A robot's wheel gear case needs a lid that also carries the wheel's bearings. Datum: the wheel axis at the case's outer face, y up, z outward.

The case is 76 x 116 mm with R22 corners, centred at y 20. It has M5 threads at (±26, -26) and (±26, 66), and 4 mm dowels at (±31, 24) standing out 6 mm. Two sealed 15 x 35 x 11 bearings sit at z 4 to 15 and 20 to 31. Only their inner rings are clamped, by the axle, with spacers 20 mm in diameter. At y 42 a 22 mm washer turns, reaching z 3.5.

The wheel turns outside: its tyre starts at z 9, its rim is 94 mm inside, and its web is at z 36. The tyre's 320 N acts at z 29, with up to 200 N sideways at 75 mm radius. Grease must stay in. 400 a year.

The tyre starts 9 mm from the case, so the lid is a 7 mm plate, and the bearings go in a boss that reaches into the wheel. That puts the tyre's load 3.5 mm from the outer bearing's middle, so the axle sees little bending from it.

I mill it from 6061-T6 and anodise it. The 35 mm bore and the dowel holes are cut in one set-up, because together they set the gears' centre distance.

The boss is 46 mm outside, which leaves 5.5 mm of wall, and ends at z 33, 3 mm short of the web. A 2 mm lip with a 30 mm bore stops the outer bearing. A groove for a standard retaining ring holds the inner one. The outer rings stay free of each other, so they cannot fight the clamped inner rings.

A recess 4.5 mm deep clears the turning washer by 1 mm. The four M5 heads are countersunk, clear of the tyre. The lid goes on with anaerobic flange sealant and its activator, as the sealant hardly sets on anodised faces by itself. This keeps the grease in at the joint; the bearings' own seals keep it in at the axle.

The part in CadQuery (millimetres):

```python
"""Gear cover. Shuts the gear pocket; its boss holds both wheel bearings, whose outer rings lie free of each other between lip and retaining ring.

z counts from the robot's middle plane, so the case's outer face, the brief's z = 0, lies at z = 163 here.
"""

import cadquery as cq

CLEAR = {3: 3.4, 4: 4.5, 5: 5.5, 6: 6.6}  # ISO 273 medium
MODULE = 1.5
GEAR_TEETH = 37
PINION_TEETH = 19
MOTOR_UP = MODULE * (GEAR_TEETH + PINION_TEETH) / 2
ARM_IN = 139
ARM_T = 24
ARM_WALL = 8
ARM_OUT = ARM_IN + ARM_T
POCKET_Z = ARM_IN + ARM_WALL
CASE_W, CASE_H, CASE_UP, CASE_R = 76, 116, 20, 22
RECESS_D, RECESS_DEPTH = 26, 4.5  # room for the washer that turns at y 42
COVER_SCREWS = [(sx * 26, CASE_UP + sy * 46) for sx in (-1, 1) for sy in (-1, 1)]
DOWELS = [(-31, 24), (31, 24)]
DOWEL_D = 4
BEARING = (15, 35, 11)  # 6202-2RS C3, whose lips shut the gear case toward the wheel
SPACER_L = 5
GEAR_Z = POCKET_Z + 1
GEAR_W = 14
BEARING_ZS = [GEAR_Z + GEAR_W + SPACER_L + k * (BEARING[2] + SPACER_L) for k in (0, 1)]
LIP_Z = BEARING_ZS[1] + BEARING[2]
COVER_T, HOUSING_D, LIP_T, LIP_BORE = 7, 46, 2, 30
RING_GROOVE_D = 37
RING_GROOVE_W = 1.6


def turned(*points):
    """A solid of revolution about z from (diameter, z) points."""
    return cq.Workplane("XZ").polyline([(d / 2, z) for d, z in points]).close().revolve(360, (0, 0), (0, 1))


groove_z, bore = BEARING_ZS[0] - RING_GROOVE_W, BEARING[1]
inner_face = cq.Workplane("XY", origin=(0, 0, ARM_OUT))
outer_face = cq.Workplane("XY", origin=(0, 0, ARM_OUT + COVER_T))

plate = inner_face.center(0, CASE_UP).rect(CASE_W, CASE_H).extrude(COVER_T).edges("|Z").fillet(CASE_R)
housing = cq.Workplane("XY", origin=(0, 0, ARM_OUT)).circle(HOUSING_D / 2).extrude(LIP_Z + LIP_T - ARM_OUT)
bearing_seat = turned(
    (0, ARM_OUT), (bore + 1, ARM_OUT), (bore, ARM_OUT + 0.5), (bore, groove_z),
    (RING_GROOVE_D, groove_z), (RING_GROOVE_D, BEARING_ZS[0]), (bore, BEARING_ZS[0]),
    (bore, LIP_Z), (LIP_BORE, LIP_Z), (LIP_BORE, LIP_Z + LIP_T), (0, LIP_Z + LIP_T),
)
recess = cq.Workplane("XY", origin=(0, MOTOR_UP, ARM_OUT)).circle(RECESS_D / 2).extrude(RECESS_DEPTH)

result = (
    plate.union(housing)
    .cut(bearing_seat)
    .cut(recess)
    .copyWorkplane(outer_face)
    .pushPoints(COVER_SCREWS)
    .cskHole(CLEAR[5], 2.24 * 5, 90)  # ISO 10642 screws
    .copyWorkplane(outer_face)
    .pushPoints(DOWELS)
    .hole(DOWEL_D + 0.03)
)
```
